We bolt a cast aluminium housing, with an electric motor above it and a pump below, onto the lid of an oil tank. The joint between casting and lid needs a seal.

From the housing's axis: its rim is 350 in diameter with a flat underside. A neck of 243 passes through a 244 hole in the lid. Four M10 screws on a 300 circle, at 0, 90, 180 and 270°, pull the rim down into nuts welded under the lid. The motor's four M16 holes lie on the same circle at 45° and run right through the rim. The lid is 3 mm sheet, and welding may leave it slightly wavy. The joint is to be 2 mm thick when tight. It carries 75 kg and sees splashing mineral oil at up to 60 °C. Quantity: 300 a year, and no die.

The weight alone won't close this joint: 75 kg on a ring of 350 by 244 is only 0.015 N/mm². The four screws have to do it, and they are 212 mm apart, so the seal must follow whatever shape the sheet takes between them.

I chose 2 mm NBR, as thick as the joint, bedded on both faces in oil-resistant sealant, which fills the waves without any squeeze. A 2.5 mm sheet would have to be squeezed to 2 to take up the waviness, and the lid can't give that squeeze. With a modulus of about 5 N/mm², 20% takes at least 1 N/mm², or 49 kN over the ring. A strip of the lid 53 wide and 3 thick, held at two screws, bows away by over 0.5 mm at a twentieth of that pressure. So between the screws that joint would stay up to 0.5 mm too thick, and a wave in the lid could leak. The screws are drawn up evenly while the sealant is wet, and whenever the housing has been off, both faces are cleaned and bedded afresh. NBR stands the oil, and laser cutting needs no die.

The ring covers the whole rim, 350 outside, and its 244 bore matches the lid's hole, so it also fits round the neck. It has only the four 11 mm screw holes. Over the motor's M16 holes it is left whole, and so closes them from below.

The part in build123d (millimetres):

```python
"""Bell gasket."""

from math import cos, radians, sin
from build123d import *

CLEAR = {3: 3.4, 4: 4.5, 5: 5.5, 6: 6.6, 8: 9, 10: 11, 16: 18.5}
BELL_GASKET_SHEET = 2  # as thick as the joint; bedded in sealant on both faces
FLANGE_D = 350
FLANGE_PCD = 300
BELL_HOLE_D = 244
CUT = Mode.SUBTRACT


def polar(r, angle):
    return r * cos(radians(angle)), r * sin(radians(angle))


def circle_of(d, count, start=0):
    return [polar(d / 2, start + 360 * k / count) for k in range(count)]


BELL_SCREWS = circle_of(FLANGE_PCD, 4)

with BuildPart() as p:
    with BuildSketch():
        Circle(FLANGE_D / 2)
        Circle(BELL_HOLE_D / 2, mode=CUT)
        with Locations(*BELL_SCREWS):
            Circle(CLEAR[10] / 2, mode=CUT)
    extrude(amount=BELL_GASKET_SHEET)

result = p.part
```
